On the side of a robot's elbow, a moving harness must enter the housing dust-tight. Datum: the seat's centre on the housing; z outward, y up (mm).

- Seat: a bore 46 H7, 14 deep, in a flat ⌀76 recess; three M4 threads at radius 32, at −40°, 25° and 90° from x.
- Harness: a 12 mm bundle with small plugs on its ends. It comes from below, across the neighbouring arm's hub, which stands out to z 35.
- It enters through a bought M25 × 1.5 gland with a 6 mm thread, whose O-ring needs a flat at least 33 wide.
- Beyond z 3, keep within 30 of the seat's axis on the sides where the neighbouring arm sweeps past.
- Spatter outside; load only the harness's pull.
- 300 a year.

The harness arrives from below but must go in sideways, so the part is a closed round elbow: a blind tube with the gland in its underside. Its shape is nearly all round, so I turn it from 6061 bar and mill only the holes and the gland's flat.

The gland sits at z 55. The bundle then passes the hub with 55 − 35 − 6 = 14 mm to spare.

The barrel is ⌀54, inside the 30 mm limit. A flat milled 6 mm deep on it is 34 mm wide, which carries the O-ring all round. The bore is 30 mm, so 6 mm of metal remains under the flat for the gland's thread, and the 12 mm bundle has room to turn the corner.

The flat runs from z 20 right through to the outer end, so that an open spanner gets onto the gland's body. Its hexagon, 29 mm across flats, is only 4 mm high: in a round recess of ⌀38 it would end 2 mm below the barrel's crest, out of the spanner's reach. The spanner's head is some 65 mm wide, and the flat leaves it 55 − 20 = 35 mm on the flange's side of the gland's axis.

A spigot 3 mm long centres the part in the 46 mm bore, and a ⌀74 flange 3 mm thick takes the screws. They leave 230° of its rim unheld, so the flange is bedded in liquid sealant to keep dust out. The outer end is closed by 8 mm of metal and chamfered. It is painted.

The model, in CadQuery:

```python
"""Cable stub."""

import math
import cadquery as cq

LEAD = 0.5  # lead-in chamfer
FIT = 0.02  # least clearance of a spigot in its H7 bore
CLEARANCE = 4.5  # for M4 screws


def polar(radius, degrees):
    return radius * math.cos(math.radians(degrees)), radius * math.sin(math.radians(degrees))


STUB_D, STUB_L, STUB_BORE, STUB_FLAT = 54, 82, 30, 6  # the gland's flat is 34 wide, and carries its O-ring all round
SPIGOT_D, FLANGE_D, FLANGE_T = 46 - FIT, 74, 3
STUB = [
    (SPIGOT_D / 2 - LEAD, -3),
    (SPIGOT_D / 2, -3 + LEAD),
    (SPIGOT_D / 2, 0),
    (FLANGE_D / 2 - LEAD, 0),
    (FLANGE_D / 2, LEAD),
    (FLANGE_D / 2, FLANGE_T - LEAD),
    (FLANGE_D / 2 - LEAD, FLANGE_T),
    (STUB_D / 2, FLANGE_T),
    (STUB_D / 2, STUB_L - 4),
    (STUB_D / 2 - 4, STUB_L),
    (0, STUB_L),
    (0, STUB_L - 8),
    (STUB_BORE / 2, STUB_L - 8),
    (STUB_BORE / 2, -2),
    (STUB_BORE / 2 + 1, -3),
]
STUB_SCREWS = [polar(32, a) for a in (-40, 25, 90)]
FLAT_Y = STUB_FLAT - STUB_D / 2

stub = cq.Workplane("XZ").polyline(STUB).close().revolve(360, (0, 0, 0), (0, 1, 0))

# Clearance holes for the screws
screws = cq.Workplane("XY").pushPoints(STUB_SCREWS).circle(CLEARANCE / 2).extrude(FLANGE_T)

# The flat runs from z 20 out through the end, so that an open spanner gets onto the gland's hexagon
flat_length = STUB_L + 10 - 20
flat = (
    cq.Workplane("XZ", origin=(0, FLAT_Y, 20 + flat_length / 2))
    .rect(44, flat_length)
    .extrude(STUB_FLAT + 1)
)

# The gland's threaded hole, through into the bore
gland = cq.Workplane("XZ", origin=(0, FLAT_Y, 55)).circle(25 / 2).extrude(-14)

result = stub.cut(screws).cut(flat).cut(gland)
```
